Two hundred of these a year carry and shield the camera of a 65 mm racing quadcopter that crashes daily. Heights count from the plane on which the part sits, with x and y from the craft's centre and the nose toward -y: it is held at (±18, 0) and (0, ±18) mm, over 2.5 mm sleeves that end 0.8 mm up, under 3.7 mm screw heads. The camera looks forward and 40 degrees up, with its lens face centred at (0, -10.6, 15.8); its round head is 9.8 mm across and 4.4 mm long, followed by a 7.6 mm neck and, 5.4 mm behind the face, an 8.4 mm square mount with an 11.6 x 9.6 mm circuit board behind it, and it must go in and out by thumb. Propellers 31 mm across turn about (±23, ±23) from 3.9 mm up, and a thin antenna rises near (0.5, 8).

A tilted bore, windows and undercuts would need a tool with several slides, which 200 a year can't repay, so the canopy is powder-printed in PA12, which is tough and springy.

One strap, mostly 0.9 to 1.2 mm thick, runs forward from the side feet, turns up at a knee between the propellers, passes over the crest and ends at the rear foot. It clears the blade tips by about 1.5 mm. A front leg props the collar, and a long rear window lets the antenna through.

The collar's bore is 9.6 mm, 0.2 mm under the lens head. A 0.5 mm slit through its bottom and down the front leg lets it spring open. Two 0.3 mm barbs catch behind the head, ramped on both faces so that a thumb can push the camera either way. An 8.7 mm square pocket stops it turning, and the rim is cut back at both sides for the view.

CAD program (FreeCAD, mm):

```python
"""Canopy."""

import FreeCAD as App
import Part
from FreeCAD import Vector
import math

STACK_SQUARE = 25.5  # whoop board pattern, turned 45 degrees
STACK_R = STACK_SQUARE / math.sqrt(2)
STACK = [(0, -STACK_R), (STACK_R, 0), (0, STACK_R), (-STACK_R, 0)]
HEAD_D = 3.7
ENTRY = 0.3  # lead-in of the holes that take a sleeve
FOOT_D, FOOT_T, FOOT_HOLE = 4.6, 0.8, 2.8
CAMERA_TILT = 40
LENS_AT = Vector(0, -10.6, 15.8)
LENS_D, LENS_GRIP = 9.8, 0.2
HOOD_D, HOOD_MOUTH, HOOD_FRONT, HOOD_BACK, HOOD_SEAT = 11.8, 10.2, 0.3, -6.2, -1.6
BARB, BARB_ARC = 0.3, 24  # a barb at each side snaps in behind the lens head
RAMP_IN, RAMP_OUT = 20, 30  # a thumb pushes the camera past them both ways
CAMERA_PLAY = 0.15  # in the pocket that keys the camera's mount
HOOD_NOTCH = [(4.2, 0.4, 0), (0, -3, 2.2), (-4.2, 0.4, 0)]  # up, along the lens, radius
HOOD_SLOT, HOOD_SLOT_FROM, HOOD_SLOT_TOP, HOOD_SLOT_CORNER = 4.8, -3.2, 5.95, 1.1  # through its top, under the strap's cross bar
HOOD_BLEND, HOOD_RIM, HOOD_RIM_DEPTH = 0.6, 0.3, -2.5
SLIT = 0.5
STRAP_EDGE = 0.3
STRAP = [(-0.4, 0.45, 19.9, 1.1, 0), (-2, 0.5, 19.1, 1, 0), (-4, 0.7, 17.4, 0.9, 0), (-6, 0.9, 15.7, 0.9, 0),
         (-8, 1.3, 14.1, 0.9, 0), (-9.8, 1.9, 12.5, 0.9, 0), (-11.2, 2.7, 11, 1, 0), (-12, 3.5, 10, 1, 0),
         (-12.3, 4.6, 9.4, 1.1, 0), (-12.2, 5.9, 8.9, 1.1, 0), (-11.8, 7.4, 8.5, 1.2, 0), (-11.3, 9, 8.2, 1.2, 0),
         (-10.2, 10.5, 7.7, 1.2, 0), (-8.7, 12, 7.3, 1.2, 0), (-7.1, 13.6, 6.9, 1.2, 0), (-5.4, 15.3, 6.4, 1.2, 0.2),
         (-3.4, 16.8, 5.9, 1.1, 0.6), (-1.2, 17.6, 5.4, 1.1, 0.9), (1, 17.6, 5, 1, 0.9), (3, 16.7, 4.8, 1, 0.8),
         (4.7, 14.8, 4.5, 1, 0.4), (6.3, 12.4, 4.2, 1, 0.1), (8, 9.7, 3.8, 1, 0), (9.7, 7, 3.3, 1, 0), (11.3, 4.4, 2.8, 1, 0),
         (12.8, 2.2, 2.4, 1, 0), (14.5, 0.9, 2.2, 1, 0), (16.6, 0.45, 1.9, 1.1, 0)]
LEG_GAP = [16.1, 15.2, 14.2, 13.1, 11.7, 10.1, 8.6, 7.6, 7, 6.4, 5.7, 4.7, 2.8]
FRONT_LEG = [(-11.6, 9.9, 1.5, 1.3, 0), (-11.5, 8.4, 1.5, 1.3, 0), (-11.6, 6.9, 1.5, 1.3, 0), (-12.1, 5.1, 1.5, 1.3, 0),
             (-13.2, 3.5, 1.5, 1.3, 0), (-14.6, 2.2, 1.5, 1.3, 0), (-15.8, 1, 1.5, 1.2, 0), (-17, 0.35, 1.5, 1, 0)]
WINDOWS = [(0, 17.5, 0, [(3.3, -1.7, 1.3), (2.9, 3.2, 1.5)]),
           (8, 9.7, -58, [(2.7, -5, 1.6), (1.9, 1.5, 8), (0.7, 6.6, 0.6)])]
LENS_HEAD_L = 4.4
MOUNT = 8.4
MOUNT_FROM = 5.4
ORIGIN, X, Z = Vector(0, 0, 0), Vector(1, 0, 0), Vector(0, 0, 1)


def plane(at, x_dir, z_dir):
    """The placement of a plane with its origin, x direction and normal."""
    return App.Placement(at, App.Rotation(x_dir, z_dir.cross(x_dir), z_dir))


def rounded(corners):
    """A face through corners (x, y, radius)."""
    points = [Vector(x, y, 0) for x, y, _ in corners]
    bends = []
    for before, at, after, (_, _, r) in zip(points[-1:] + points, points, points[1:] + points[:1], corners):
        a, b = (before - at).normalize(), (after - at).normalize()
        half = a.getAngle(b) / 2
        reach = r / math.tan(half)
        middle = at + (a + b).normalize() * (r / math.sin(half) - r)
        bends.append((at + a * reach, middle, at + b * reach, r))
    edges = []
    for (start, middle, end, r), following in zip(bends, bends[1:] + bends[:1]):
        if r:
            edges.append(Part.Arc(start, middle, end).toShape())
        edges.append(Part.LineSegment(end, following[0]).toShape())
    return Part.Face(Part.Wire(edges))


def both_sides(half):
    """Corners on the +x side, completed by their mirror images."""
    return half + [(-x, y, r) for x, y, r in reversed(half) if x]


def slab(outline, amount, placement):
    """An outline extruded both ways, then placed."""
    solid = outline.translated(Vector(0, 0, -amount)).extrude(Vector(0, 0, 2 * amount))
    return solid.transformed(placement.toMatrix())


def turned(outline):
    """A half section (r, z) to revolve about z."""
    points = [Vector(r, 0, z) for r, z in outline]
    return Part.Face(Part.makePolygon(points + points[:1]))


def lozenge(half, t, dip, bulge):
    """A bar, dipped in its middle, whose ends bulge out to half its width or are hollow to it."""
    edges = []
    for s in (1, -1):
        x, y = s * (half - bulge), s * t / 2
        edges.append(Part.Arc(Vector(x, -y, 0), Vector(s * half, 0, 0), Vector(x, y, 0)).toShape())
        curve = Part.BezierCurve()
        curve.setPoles([Vector(x * k / 3, y + 3.2 * dip * (k == 0), 0) for k in range(3, -4, -1)])
        edges.append(curve.toShape())
    return Part.Wire(edges)


def finer(rows):
    """Twice as many rows, on a smooth curve through the given ones."""
    ends = [[2 * a - b for a, b in zip(rows[i], rows[j])] for i, j in ((0, 1), (-1, -2))]
    padded, out = [ends[0], *rows, ends[1]], []
    for four in zip(padded, padded[1:], padded[2:], padded[3:]):
        out += [four[1], [(9 * (b + c) - a - d) / 16 for a, b, c, d in zip(*four)]]
    return out + [rows[-1]]


def along(rows, bulge):
    """A loft through sections square to a path in the y-z plane."""
    rows = finer(finer(rows))
    path = [Vector(0, y, z) for y, z, *_ in rows]
    steps = [(b - a).normalize() for a, b in zip(path, path[1:])]
    ways = [(a + b).normalize() for a, b in zip(steps[:1] + steps, steps + steps[-1:])]
    sections = [lozenge(*row[2:], bulge).transformed(plane(at, X, way).toMatrix()) for at, way, row in zip(path, ways, rows)]
    return Part.makeLoft(sections, True, False, False, 8)


LENS_PLANE = plane(LENS_AT, X, Vector(0, -math.cos(math.radians(CAMERA_TILT)), math.sin(math.radians(CAMERA_TILT))))
TO_LENS = LENS_PLANE.toMatrix()


def hood_edges(canopy, depth):
    """The edges on the hood's outside that lie wholly ahead of a depth."""
    to_local = LENS_PLANE.inverse()

    def spots(edge):
        first, last = edge.FirstParameter, edge.LastParameter
        return [to_local.multVec(edge.valueAt(first + t * (last - first))) for t in (0, 0.3, 0.5, 1)]

    return [e for e in canopy.Edges if not e.Degenerated
            and all(abs(math.hypot(p.x, p.y) - HOOD_D / 2) < 0.01 and p.z > depth for p in spots(e))]


slot = rounded(both_sides([(HOOD_SLOT / 2, HOOD_SLOT_FROM + HOOD_BACK, HOOD_SLOT_CORNER),
                           (HOOD_SLOT / 2, HOOD_SLOT_FROM, HOOD_SLOT_CORNER)]))
slot = slot.rotated(ORIGIN, X, 90).extrude(Vector(0, HOOD_D, 0))
slot_top = rounded(both_sides([(HOOD_SLOT / 2, -HOOD_SLOT_TOP, HOOD_SLOT_CORNER),
                               (HOOD_SLOT / 2, HOOD_SLOT_TOP, HOOD_SLOT_CORNER)]))
slot = slot.common(slot_top.extrude(Vector(0, 0, -HOOD_D)))

canopy = along(STRAP, STRAP_EDGE)
gap = [(y, z, half, t + 0.5, dip) for (y, z, _, t, dip), half in zip(STRAP, LEG_GAP)]
canopy = canopy.cut(along([(1, *gap[0][1:])] + gap, -2 * STRAP_EDGE))

# lens hood, blended into the strap, and cut back at both sides for the field of view
hood = Part.makeCylinder(HOOD_D / 2, HOOD_FRONT - HOOD_BACK, Vector(0, 0, HOOD_BACK))
hood = hood.rotated(ORIGIN, Z, -90).transformed(TO_LENS)
canopy = canopy.fuse(hood).removeSplitter()
blend = [e for e in hood_edges(canopy, HOOD_BACK + 0.1) if isinstance(e.Curve, Part.BSplineCurve) and e.Length > HOOD_D]
canopy = canopy.makeFillet(HOOD_BLEND, blend)
for y, z, slope, outline in WINDOWS:
    canopy = canopy.cut(slab(rounded(both_sides(outline)), 3, App.Placement(Vector(0, y, z), App.Rotation(X, slope))))
canopy = canopy.fuse(along(FRONT_LEG, STRAP_EDGE)).removeSplitter()
grip, mouth = (LENS_D - LENS_GRIP) / 2, HOOD_MOUTH / 2
bore = [(0, HOOD_BACK - 3), (mouth, HOOD_BACK - 3), (mouth, -MOUNT_FROM), (grip, -LENS_HEAD_L),
        (grip, HOOD_SEAT), (mouth, HOOD_SEAT + 0.6), (mouth, 1), (0, 1)]
canopy = canopy.cut(turned(bore).revolve(ORIGIN, Z, 360).transformed(TO_LENS))
crest, catch = LENS_D / 2 - BARB, -LENS_HEAD_L - BARB / math.tan(math.radians(RAMP_OUT))
barb = turned([(crest + 2 * BARB, -2 * LENS_HEAD_L - catch), (crest, catch),
               (crest + (catch - HOOD_BACK) * math.tan(math.radians(RAMP_IN)), HOOD_BACK), (crest + 2 * BARB, HOOD_BACK)])
for side in (0, 180):
    canopy = canopy.fuse(barb.rotated(ORIGIN, Z, side - BARB_ARC / 2).revolve(ORIGIN, Z, BARB_ARC).transformed(TO_LENS))
canopy = canopy.removeSplitter()
half = MOUNT / 2 + CAMERA_PLAY
pocket = rounded(both_sides([(half, -half, 0.2), (half, half, 0.2)])).translated(Vector(0, 0, CAMERA_PLAY - MOUNT_FROM))
canopy = canopy.cut(pocket.extrude(Vector(0, 0, -3)).transformed(TO_LENS))
canopy = canopy.cut(slot.transformed(TO_LENS))
across = plane(LENS_AT, LENS_PLANE.Rotation.multVec(Vector(0, 1, 0)), X)
canopy = canopy.cut(slab(rounded(HOOD_NOTCH), HOOD_D, across))
canopy = canopy.makeFillet(HOOD_RIM, hood_edges(canopy, HOOD_RIM_DEPTH))

for x, y in STACK:
    canopy = canopy.fuse(Part.makeCylinder(FOOT_D / 2, FOOT_T, Vector(x, y, 0)))
canopy = canopy.removeSplitter()
for x, y in STACK:
    canopy = canopy.cut(Part.makeCylinder(FOOT_HOLE / 2, 4 * FOOT_T, Vector(x, y, -2 * FOOT_T)))
    canopy = canopy.cut(Part.makeCone(FOOT_HOLE / 2 + ENTRY, FOOT_HOLE / 2, ENTRY, Vector(x, y, 0)))
    canopy = canopy.cut(Part.makeCylinder(HEAD_D / 2 + 0.15, 3, Vector(x, y, FOOT_T)))

# the slit runs out in the front foot's hole, and lets the hood and the front leg spring round the lens
canopy = canopy.cut(Part.makeBox(SLIT, STACK_R - 7, 14, Vector(-SLIT / 2, -STACK_R, -1)))
canopy = canopy.cut(Part.makeBox(60, 60, 10, Vector(-30, -30, -10)))

result = canopy.removeSplitter()
Part.show(result)
```
